Two screens side by side form the ceiling of a safety cabinet's work chamber and spread the filtered air that falls through them. Their front edges are screwed up. This part carries their rear edges along the chamber's back wall.

Measure forward from the wall's face, and up or down from the screens' underside.
- Each screen frame is 598 mm wide and weighs about 0.7 kg. Its rear edge starts 4 mm from the wall.
- To take a screen out, staff draw it 14 mm forward and then lower it.
- The chamber's side walls are 1,200 mm apart.
- The work surface lies 720 mm below, and 600 mm must stay clear above it.

The load is half the screens' weight: 2 x 0.7 x 9.81 / 2 = 7 N. Air should not slip past the screens along the wall. The chamber is wiped with ethanol and fumigated. Please plan for 300 a year.

With only 7 N to carry, the ledge is shaped by how the screens go in and out. It is an angle of 1.5 mm DC01 steel, laser-cut, bent once, welded to the wall and powder-coated.

The upper leg reaches 15 mm from the wall. The screens start at 4 mm, so they rest on 11 mm of it. Drawn 14 mm forward, they clear its edge by 3 mm and can drop. A leg of 18 mm or more would hold them in. The bend's outside radius is 3 mm, so it ends before the screens begin and they lie flat.

The other leg, 18 mm high, hangs down against the wall and gives the weld a place away from the resting face. It takes little from the 720 mm above the work surface.

The ledge runs the full 1,200 mm between the side walls. It thereby closes the 4 mm slit behind the screens, through which air would otherwise bypass them.

The model, in build123d:

```python
"""Diffuser ledge."""

from itertools import pairwise
from build123d import *

SHEET = 1.5
CHAMBER = 600


def strip(path, width, t=SHEET, plane=Plane.XZ):
    """Adds sheet that is bent along a path, to an inside radius of one thickness. The metal lies left of the path."""
    face = [Vector(p) for p in path]
    left = [Vector(a.Y - b.Y, b.X - a.X).normalized() for a, b in pairwise(face)]
    back = [p + (m + n) * (t / (1 + m.dot(n))) for p, m, n in zip(face, left[:1] + left, left + left[-1:])]
    radii = [2 * t if m.cross(n).Z > 0 else t for m, n in pairwise(left)]
    with BuildSketch(plane) as section:
        Polygon(*face, *back[::-1], align=None)
        for corner, r in [*zip(face[1:], radii), *zip(back[1:], (3 * t - r for r in radii))]:
            fillet(section.vertices().sort_by_distance(corner)[0], r)
    extrude(section.sketch, width / 2, both=True)


with BuildPart() as p:
    strip([(15, 0), (0, 0), (0, -18)], 2 * CHAMBER)

result = p.part
```
